A welding robot stands on a pedestal in a factory. This part stays on the concrete and lets the pedestal be lifted away and put back in the same place.

- Datum: the pedestal's centre line, at floor level.
- The pedestal's foot is a flat plate 440 mm square. It has four 20 mm holes on a 380 mm square for M16 screws, driven from above.
- The floor takes M12 drop-in anchors, at positions of your choice.
- Nothing may stand above the face on which the foot rests.
- Overturning moment at the floor: 3.1 kN m peak, from any side.
- Room: 550 mm square, 25 mm high.
- Indoors, with spatter and grinding dust.
- 500 a year.

The plate has to hold two sets of screws, and the foot covers one of them. I use S235 plate, 480 mm square and 20 mm thick, laser-cut and painted.

Four M16 threads on the 380 mm square run right through, so each screw has up to 20 mm of thread, 1.25 diameters. If the pedestal tips about the foot's edge, two screws share 3100 / (2 × 0.41) = 3.8 kN each.

The foot's 20 mm holes leave 2 mm all round each screw, so on its screws alone the pedestal could return up to 4 mm from where it stood. Two 12 mm H7 dowel holes at (0, ±190) mm bring it back to the same place, within about 0.02 mm on m6 dowels. I ask the foot's designer for the same two holes. They are reamed through both together, from below, with the plate bolted to the welded pedestal, so each plate stays with its pedestal. The dowels, 12 × 40 mm with a pulling thread, go in from above before the screws are tightened and are drawn before the pedestal is lifted, so that none stands above the face.

The anchor holes lie at ±190 and ±120 mm, under the foot, so their screws are countersunk. A 28 mm, 90° sink sets the heads below the face and leaves almost 13 mm of plate under the cone. In the weaker direction the two far anchors take 3100 / (2 × 0.36) = 4.3 kN each, with the weight of the robot left out.

The model, in CadQuery:

```python
"""Floor plate."""

import cadquery as cq

CLEAR = {3: 3.4, 4: 4.5, 5: 5.5, 6: 6.6, 8: 9, 10: 11, 12: 13.5, 16: 18}

FLOOR_PLATE_W = 480
PLATE_T = 20
FOOT_BOLTS = 380
FLOOR_TAPS = 16
FLOOR_DOWELS = 12  # H7, reamed together with the foot
FLOOR_ANCHORS, ANCHOR_HEAD = CLEAR[12], 28  # for ISO 10642 M12 screws in drop-in anchors

result = (
    cq.Workplane("XY")
    .rect(FLOOR_PLATE_W, FLOOR_PLATE_W)
    .extrude(PLATE_T)
    .edges("|Z")
    .fillet(6)
    .faces(">Z")
    .workplane(origin=(0, 0, PLATE_T))
    .rarray(FOOT_BOLTS, FOOT_BOLTS, 2, 2)
    .hole(FLOOR_TAPS)
    .faces(">Z")
    .workplane(origin=(0, 0, PLATE_T))
    .pushPoints([(0, -FOOT_BOLTS / 2), (0, FOOT_BOLTS / 2)])
    .hole(FLOOR_DOWELS)
    .faces(">Z")
    .workplane(origin=(0, 0, PLATE_T))
    .rarray(FOOT_BOLTS, 240, 2, 2)
    .cskHole(FLOOR_ANCHORS, ANCHOR_HEAD, 90)
)
```
